A folding rubber boot seals the opening in a mower's floor round its moving cutter motor. We need the piece that clamps the boot's upper flange to the floor from below.

Measure radii from the motor's axis. The floor is flat there and has eight core holes for 3.5 mm screws, evenly spaced on radius 58. The boot's flange reaches out to radius 63 and is 1.5 thick, with holes of 6.0 at the screws. It seals by a bead 1.6 wide on radius 53.5, on the floor's side, which stands 0.45 proud. Inside the flange the boot's folds hang down at radius 50 and move with the cutter. The cutter's guard comes up to 20 below the flange.

Over-tightened screws must not squeeze the rubber out. Grass, water jets and flying grit reach this place. 20,000 a year.

The bead needs an even push all round, though the screws stand 44 mm apart. A stiff flat ring in PA6-GF30, 3 mm thick, spreads their force.

It reaches from radius 52 to 64. The inner edge backs the whole bead, whose inner side is at 52.7, and still keeps 2 mm from the moving folds. The outer edge covers the flange.

Eight sleeves, 5.8 across and 1.5 high, stand on the ring and pass through the flange's holes. They land on the floor, so the flange is held at exactly its own thickness and the bead is pressed flat, however hard the screws are driven. The screws clamp plastic on plastic and not on rubber that settles, so they stay tight. Their holes are 3.9.

Everything points one way, so a plain two-plate mould forms the ring.

The part in CadQuery (millimetres):

```python
"""Boot ring."""

import math
import cadquery as cq

DRAFT = 1
CLEAR = {2.9: 3.3, 3.5: 3.9, 4.2: 4.6}


def lean(height, angle=DRAFT):
    return abs(height) * math.tan(math.radians(angle))


def round_pattern(radius, count, first=0):
    return [(radius * math.cos(a), radius * math.sin(a)) for a in (math.radians(first + 360 * k / count) for k in range(count))]


def peg(x, y, z0, z1, d, angle=DRAFT):
    """A round boss or core pin, d across at its free end z1 and wider at its root z0."""
    return cq.Solid.makeCone(d / 2 + lean(z1 - z0, angle), d / 2, abs(z1 - z0), cq.Vector(x, y, z0), cq.Vector(0, 0, z1 - z0))


BOOT_SCREW_R = 58
BOOT_SCREW_COUNT = 8
BOOT_PATTERN = round_pattern(BOOT_SCREW_R, BOOT_SCREW_COUNT, 180 / BOOT_SCREW_COUNT)
BOOT_OUT = 50
BOOT_RING_THICK = 3
BOOT_FLANGE, BOOT_SLEEVE = 1.5, 5.8  # sleeves round the screws stop the flanges at this thickness

ring = (
    cq.Workplane("XZ")
    .polyline([(BOOT_OUT + 2, 0), (BOOT_SCREW_R + 6, 0), (BOOT_SCREW_R + 5.9, -BOOT_RING_THICK), (BOOT_OUT + 2.1, -BOOT_RING_THICK)])
    .close()
    .revolve(360, (0, 0, 0), (0, 1, 0))
)
for x, y in BOOT_PATTERN:
    ring = ring.union(cq.Workplane(obj=peg(x, y, -1, BOOT_FLANGE, BOOT_SLEEVE)))

screw_holes = cq.Workplane("XY", origin=(0, 0, -4)).pushPoints(BOOT_PATTERN).circle(CLEAR[3.5] / 2).extrude(6)

result = ring.cut(screw_holes)
```
